A rubber buffer, 15 mm in diameter with an 8 mm long M4 stud, has to stop a wall printer's trolley at each end of its floor track, and this part holds the buffer on the rail's outer side face. That face is 30 mm high with a T-slot along its middle, 8.2 mm wide between its lips and flared at 45 degrees to 11.8 mm at the face. The heads of the screws that hold the track's cross members sit in this slot and block it for nuts; the last one is 230 mm from the rail's outer end. The trolley arrives with the edge of a 6 mm plate, which runs between 4 and 10 mm out from the face and crosses the slot's height. If the drive stalls against the buffer it pushes with 600 N along the rail. 400 a year, used indoors on dusty floors.

The buffer must cover the plate's whole edge without rubbing on the rail. With its axis 9 mm out from the face it spans 1.5 to 16.5 mm, so the 4 to 10 mm band lies well inside. The rest is a plain block, 50 x 30 x 22 mm, sawn from 6061 flat bar, drilled and tapped in a jig; nothing about it calls for milling.

Two M5 screws go through to nuts in the rail's slot, so the stop can be set anywhere between the rail's outer end and the last screw head in the slot. A 13 mm long nut and an 8.5 mm head need 10.75 mm between their centres, so the face that carries the buffer can stand 50 to 241 mm from the rail's end. Only friction holds it there: at a coefficient of 0.15, 600 N needs 2 kN of clamping from each screw, which M5 gives. The screws sit 22 and 40 mm behind the face that carries the buffer. The M4 hole with its drill point ends about 14 mm deep, so it stays clear of the first one.

The part in build123d (millimetres):

```python
"""End stop. z = 0 lies on the rail's side face and z points out from it; the rail's height runs along y, and x = 0 carries the buffer."""

import math
from functools import cache
from build123d import *

X, Y, Z = Vector(1, 0, 0), Vector(0, 1, 0), Vector(0, 0, 1)


def grid(xs, ys, zs):
    """Every point with one of these x, y and z."""
    xs, ys, zs = (v if isinstance(v, (tuple, list)) else (v,) for v in (xs, ys, zs))
    return [Vector(x, y, z) for x in xs for y in ys for z in zs]


def pair(middle, pitch):
    return (middle - pitch / 2, middle + pitch / 2)


def moved(points, by):
    return [Vector(p) + by for p in points]


PITCH = {3: 0.5, 4: 0.7, 5: 0.8, 6: 1, 8: 1.25}
TAP_DRILL = {3: 2.5, 4: 3.3, 5: 4.2, 6: 5, 8: 6.8}
CLEAR = {3: 3.4, 4: 4.5, 5: 5.5, 6: 6.6, 8: 9}
BAR = 30
STOP_L = 50
STOP_T = 22
STOP_HOLES = (22, 40)
STOP_BUFFER = 9
CUT, STANDING = Mode.SUBTRACT, (Align.CENTER, Align.CENTER, Align.MIN)


def plane(at=(0, 0, 0), way=Z, across=None):
    """A work plane that faces along way, with its x along across."""
    return Plane(origin=at, x_dir=across if across is not None else Y if abs(way.X) > 0.5 else X, z_dir=way)


def spots(points, way=Z, across=None):
    return [plane(p, way, across).location for p in points]


def block(xs, ys, zs, mode=Mode.ADD):
    with Locations((min(xs), min(ys), min(zs))):
        Box(*(abs(v[1] - v[0]) for v in (xs, ys, zs)), align=Align.MIN, mode=mode)


def rods(points, way, d, length, mode=Mode.ADD):
    with Locations(*spots(points, way)):
        Cylinder(d / 2, length, align=STANDING, mode=mode)


def holes(points, way, d, depth):
    rods(points, way, d, depth, CUT)


def blind(points, way, d, depth):
    """Holes that end in the drill's point."""
    holes(points, way, d, depth)
    with Locations(*spots(moved(points, way * depth), way)):
        Cone(d / 2, 0, d / 2 / math.tan(math.radians(59)), align=STANDING, mode=CUT)


def tapped(points, way, d, depth):
    """Blind threads, drilled three pitches deeper."""
    holes(points, way, d, depth)
    blind(points, way, TAP_DRILL[d], depth + 3 * PITCH[d])


@cache
def make_end_stop():
    with BuildPart() as piece:
        block((0, STOP_L), pair(0, BAR), (0, STOP_T))
        holes(grid(STOP_HOLES, 0, 0), Z, CLEAR[5], STOP_T)
        tapped([Z * STOP_BUFFER], X, 4, 11)
    return piece.part


result = make_end_stop()
```
